For a toy kitten we need the right ear: a scooped, upright ear that a child can chew on, bend and pull with 20 N.

Datum: the head's centre; x out to the right, y up, z forward from the seam between the rear shell and the face.
- The head is nearly round there, about 27 mm in radius, with 1.6 mm walls.
- The shells' rims have two notches at the seam, from z = −3.25 to 2.9. Both run along a line that leaves the centre 50° from upright. One lies 12.4 to 15.4 mm above this line, the other 10.8 to 14.6 mm below it. Behind the seam each narrows by up to 1.25 mm on its side away from the line, and from z = 1 forward by up to 0.7 mm on its side next to the line.
- The rear shell's lip stands inside the face's rim up to z = 0.8.
- At x = 0, y = 21.3 stands a screw boss, 4.2 mm across in the face and 6.4 mm in the rear shell.
- Inside, a fixed circuit board reaches x = 18.4 up to y = 8, and narrows from there to x = 10.5 at y = 17. It passes the ear's root as the head nods.
- The ear may reach x = 42 and y = 55.

It is laid in before the head is closed, with no tool. 200,000 a year.

Bending and pulling call for a soft material, and a soft ear also has no hard point in a fall. I mould it in TPE.

Two tabs lie in the notches with 0.1 mm to spare, and the closed shells shut them in. Each tab ends in a head that lies behind the face's wall and is 2.2 mm wider on both sides, too wide for the notch. A band joins the two heads. Ear, tabs and band then form a closed loop round the wall, so neither tab can slip out alone. The tabs measure about 33 mm² together, and 20 N gives 0.6 MPa.

The lower head is cut back to x = 19.4 up to y = 7, which keeps it 1 mm off the board. Farther up, the head and the band lie more than 1 mm off it without a cut.

Outside, the ear is a scoop with a round lip. The rim is 3 mm thick at the tip and up to 4.8 mm at the root, where it bends most. Its foot follows the skull 0.03 to 0.1 mm off the skin, so no gap shows. The tip reaches about y = 42.

The part in CadQuery (millimetres):

```python
"""Right ear. Here x runs to the head's left, so the ear lies at negative x."""

import math
import cadquery as cq

SKIN_DRAFT = 2
WALL = 1.6
SEAM_GAP = 0.15
LIP_H = 0.8
PLAY = 0.2
SKULL = (0, 1.3, 0), (27.4, 25.9, 30, 28.3, 26.7)
JOWL = (0, -6.5, 0), (29.7, 14.7, 16.5, 21.5, 15.7)
CHEEK = (9.5, -9, 10), (13, 11, 11, 14, 14)
JAW = (0, -16, 10), (11, 9, 9.4, 13, 12)
TUFTS = [((22.6, -4.3, 0), (10, 4.4, 4.4, 7.5, 6)), ((20.8, -8.7, 0), (10, 4.4, 4.4, 8, 6.3)), ((16.9, -13.8, 0), (10, 5.5, 5.5, 8, 6.3))]
MUZZLE = (0, -3.9, 18), 9.2, (0, -4.6, 29.9), 4.6, 1.3
UPPER_LIP = (5, -6.7, 20), 5.5, (2.8, -7.1, 28.2), 4, 1.15
CHIN = (0, -13.4, 15), 7.8, (0, -14.6, 22.4), 5, 1.18
THROAT, THROAT_RISE = -24.9, 11  # the head's underside, and the angle at which it rises toward the back
EYE_AT = (15.6, 4.4, 17.8)
EYE_TILT, EYE_ROLL = 41.5, 18
SOCKET_R = 9, 18  # the socket is flat to the first radius and fades out by the second
EAR_CENTRE, EAR_FLOOR, EAR_SWEEP = (17, 15), -10, 67
EAR_RIM = [(6.2, 19.5, 5, 4.2), (7.8, 24.5, 3, 4.2), (11.4, 30.6, 0.9, 3.6), (17.8, 37.1, -0.1, 3.2), (23.2, 40.3, 0, 3), (26.8, 39.6, 0, 3), (30.7, 35, -0.5, 3),
           (33.6, 28, -1.2, 3.2), (34.3, 20, -1.6, 3.4), (32.7, 12.6, -1.2, 3.9), (29.6, 7.2, 0.6, 4.6), (26.2, 4.8, 3.2, 4.8), (22, 4.2, 5, 4.8)]
EAR_WAY = 50  # the way in which an ear goes into its notches, from upright
EAR_TABS = (-12.5, -15.3), (10.9, 14.5)  # the inner and the outer edge of each tab, across that way
EAR_TAB_Z, EAR_TAB_TAPER, EAR_TAB_SPAN = (-3.15, 2.8), (1.25, 0.7), (17.5, 28)  # behind and before the seam
EAR_HEAD_FROM, EAR_HEAD_Z, EAR_HEAD_OVER, EAR_BAND = 16.6, (1, 4.6), 2.2, (3.6, 6.4)  # the tabs' heads, and the band between them, so far inside the skin
EAR_RELIEF = 1, 7  # the lower tab's head keeps so far off the board's wing, up to that height
BOARD_WING = (18.4, 9.6, 21)
FAR = 50


def sin(degrees):
    return math.sin(math.radians(degrees))


def cos(degrees):
    return math.cos(math.radians(degrees))


def tan(degrees):
    return math.tan(math.radians(degrees))


EYE_WAY = (sin(EYE_TILT) * cos(EYE_ROLL), sin(EYE_TILT) * sin(EYE_ROLL), cos(EYE_TILT))


def block(xs, ys, zs):
    size = [abs(b - a) for a, b in (xs, ys, zs)]
    return cq.Workplane("XY", origin=(min(xs), min(ys), min(zs))).box(*size, centered=False)


def blend(a, b, width):
    """The union of two forms, filleted over that width."""
    near = max(width - abs(a - b), 0) / width
    return min(a, b) - near**3 * width / 6


def oval(p, centre, radii):
    x, y, z = p[0] - centre[0], p[1] - centre[1], p[2] - centre[2]
    a, b, c = radii[0], radii[1 if y > 0 else 2], radii[3 if z > 0 else 4]
    size = math.hypot(x / a, y / b, z / c)
    return size * (size - 1) / math.hypot(x / a / a, y / b / b, z / c / c)


def taper(p, root, root_r, tip, tip_r, wide):
    p = (root[0] + (p[0] - root[0]) / wide, p[1], p[2])
    length, far = math.dist(root, tip), math.dist(p, root)
    along = sum((q - a) * (b - a) for q, a, b in zip(p, root, tip)) / length
    aside, slope = math.sqrt(max(far**2 - along**2, 0)), (root_r - tip_r) / length
    foot = min(max(along - aside * slope / math.sqrt(1 - slope**2), 0), length)
    return math.hypot(aside, along - foot) - root_r + slope * foot


def ease(t):
    t = min(max(t, 0), 1)
    return t * t * (3 - 2 * t)


def head_form(x, y, z):
    p, twin = (abs(x), y, z), (-abs(x), y, z)
    d = blend(oval(p, *SKULL), oval(p, *JOWL), 6)
    d += (blend(blend(d, blend(oval(p, *CHEEK), oval(twin, *CHEEK), 6), 6), oval(p, *JAW), 5) - d) * ease(z / 16)
    offset = [a - b for a, b in zip(p, EYE_AT)]
    over = sum(a * b for a, b in zip(offset, EYE_WAY))
    aside = math.sqrt(max(math.hypot(*offset) ** 2 - over**2, 0))
    d += (over - d) * ease((SOCKET_R[1] - aside) / (SOCKET_R[1] - SOCKET_R[0])) * ease(z / 6)
    d = blend(d, blend(blend(oval(p, *TUFTS[0]), oval(p, *TUFTS[1]), 2.5), oval(p, *TUFTS[2]), 2.5), 4)
    if z > 6:
        d = blend(d, blend(taper(p, *MUZZLE), blend(taper(p, *UPPER_LIP), taper(twin, *UPPER_LIP), 0.6), 2), 3.2)
        d = blend(d, taper(p, *CHIN), 3.5)
    return -blend(-d, y - THROAT - (math.hypot(z, 3) - z - 3) / 2 * tan(THROAT_RISE) * ease(-z / 3), 1.8)


def crossing(depth):
    """The distance at which depth changes its sign."""
    near, far = 0.5, FAR
    for step in range(10):
        a, b = (depth(near), depth(far)) if step > 7 else (-1, 1)
        middle = near + (far - near) * a / (a - b)
        near, far = (middle, far) if depth(middle) < 0 else (near, middle)
    return middle


def reach(form, way, side, wall):
    """Where a ray from the origin meets the skin, or the face that lies a wall below it, drafted toward that side."""
    rise = side * way[2]
    r = crossing(lambda r: form(way[0] * r, way[1] * r, side * max(rise, 0) * r) + rise * r * tan(SKIN_DRAFT) * 3 / (3 + abs(rise * r)) + wall)
    return tuple(v * r for v in way)


def curve(points, periodic=False):
    edge = cq.Edge.makeSpline([cq.Vector(*p) for p in points], periodic=periodic, parameters=list(range(len(points) + periodic)))
    return cq.Wire.assembleEdges([edge])


def dome_face(form, wall, cells):
    steps = [1.2 * (0.7 * t + 0.3 * t**3) for t in (2 * k / cells - 1 for k in range(cells + 1))]
    ways = [[(2 * a, 2 * b, 1 - a * a - b * b) for a in steps] for b in steps]
    rows = [[reach(form, [v / math.hypot(*way) for v in way], 1, wall) for way in row] for row in ways]
    return cq.Solid.makeLoft([curve(row) for row in rows]).Faces()[0]


def dome(form, wall, cells):
    """The half of a form before z = 0, less a wall."""
    space = cq.Solid.makeBox(4 * FAR, 4 * FAR, FAR, cq.Vector(-2 * FAR, -2 * FAR, 0))
    halves = space.split(dome_face(form, wall, cells)).Solids()
    return min(halves, key=lambda half: half.Volume())


def seam_line(wall, z=0):
    """The head's outline on the seam, a wall inside the skin, as a wire at height z."""
    return curve([(*reach(head_form, (cos(a), sin(a), 0), 0, wall)[:2], z) for a in range(1, 360, 2)], periodic=True)


def turn_to_ear(body):
    return body.rotate((0, 0, 0), (0, 0, 1), -EAR_WAY)


def ear_tab(edges):
    """A tab of the left ear, narrower behind and before the seam, so that the ear's root hides it."""
    hand, (back, front), (inner, outer) = math.copysign(1, edges[1]), EAR_TAB_Z, edges
    section = [(inner, LIP_H + PLAY), (inner + hand * EAR_TAB_TAPER[1], front), (outer, front), (outer, -SEAM_GAP), (outer - hand * EAR_TAB_TAPER[0], back), (inner, back)]
    tab = cq.Workplane("XZ", origin=(0, EAR_TAB_SPAN[0], 0)).polyline(section).close().extrude(EAR_TAB_SPAN[0] - EAR_TAB_SPAN[1])
    return turn_to_ear(tab)


def ear_section(x, y, z, thick):
    """From the floor of the scoop out to its round lip, and back."""
    way = cq.Vector(x - EAR_CENTRE[0], y - EAR_CENTRE[1], 0)
    wide, deep = way.Length / sin(EAR_SWEEP), (z - EAR_FLOOR) / (1 - cos(EAR_SWEEP))

    def point(turn, lip):
        out = math.degrees(math.atan2(deep * sin(turn), wide * cos(turn))) + lip
        half = (thick + (EAR_RIM[4][3] - thick) * (1 - turn / EAR_SWEEP)) / 2
        across = wide * sin(turn) + half * cos(out)
        height = EAR_FLOOR + deep * (1 - cos(turn)) + half * sin(out)
        return cq.Vector(*EAR_CENTRE, height) + way.normalized() * across

    turns = [EAR_SWEEP * k / 20 for k in (1.2, 4, 7, 10, 13, 15.5, 17.5, 19)]
    points = [point(a, 90) for a in turns] + [point(EAR_SWEEP, a) for a in range(90, -91, -30)] + [point(a, -90) for a in turns[::-1]]
    steps = [0, 3, 6, 9, 12, 14.5, 16.5, 18, 19.2, 20, 20.8, 21.6, 22.4, 23.2, 24, 25.2, 26.7, 28.7, 31.2, 34.2, 37.2, 40.2, 43.2]
    return cq.Wire.assembleEdges([cq.Edge.makeSpline(points, parameters=steps), cq.Edge.makeLine(points[-1], points[0])])


def ear_rows():
    """The rim's rows, with one between each two."""
    rows = [EAR_RIM[0], *EAR_RIM, EAR_RIM[-1]]
    between = [[(9 * (b + c) - a - d) / 16 for a, b, c, d in zip(*rows[k:k + 4])] for k in range(len(EAR_RIM) - 1)]
    return [row for pair in zip(EAR_RIM, between) for row in pair] + EAR_RIM[-1:]


def scalp_form(x, y, z):
    """The head, with z toward the left ear."""
    return head_form(z * sin(EAR_WAY) + y * cos(EAR_WAY), z * cos(EAR_WAY) - y * sin(EAR_WAY), x)


def make_left_ear():
    scalp_plane = cq.Plane(origin=(0, 0, 0), xDir=(0, 0, 1), normal=(sin(EAR_WAY), cos(EAR_WAY), 0))
    scalp = dome(scalp_form, -0.12, 56).moved(cq.Location(scalp_plane))
    ear = cq.Workplane(obj=cq.Solid.makeLoft([ear_section(*row) for row in ear_rows()])).cut(cq.Workplane(obj=scalp))

    # Two tabs pass the seam. Their heads lie behind the face's wall, and a band joins them to a closed loop round it
    within = cq.Solid.extrudeLinear(seam_line(-0.6, -FAR / 2), [], cq.Vector(0, 0, FAR))
    band = cq.Solid.extrudeLinear(seam_line(EAR_BAND[0]), [seam_line(EAR_BAND[1])], cq.Vector(0, 0, FAR))
    loop = turn_to_ear(block([sum(edges) / 2 for edges in EAR_TABS], (EAR_HEAD_FROM, FAR), EAR_HEAD_Z)).intersect(cq.Workplane(obj=band))
    for edges in EAR_TABS:
        head = block((min(edges) - EAR_HEAD_OVER, max(edges) + EAR_HEAD_OVER), (EAR_HEAD_FROM, EAR_TAB_SPAN[1]), EAR_HEAD_Z)
        loop = loop.union(turn_to_ear(head))
        ear = ear.union(ear_tab(edges).intersect(cq.Workplane(obj=within)))
    loop = loop.intersect(cq.Workplane(obj=dome(head_form, WALL + PLAY, 72)))
    loop = loop.cut(block((0, BOARD_WING[0] + EAR_RELIEF[0]), (0, EAR_RELIEF[1]), EAR_HEAD_Z))
    return ear.union(loop)


result = make_left_ear().mirror("YZ")
```
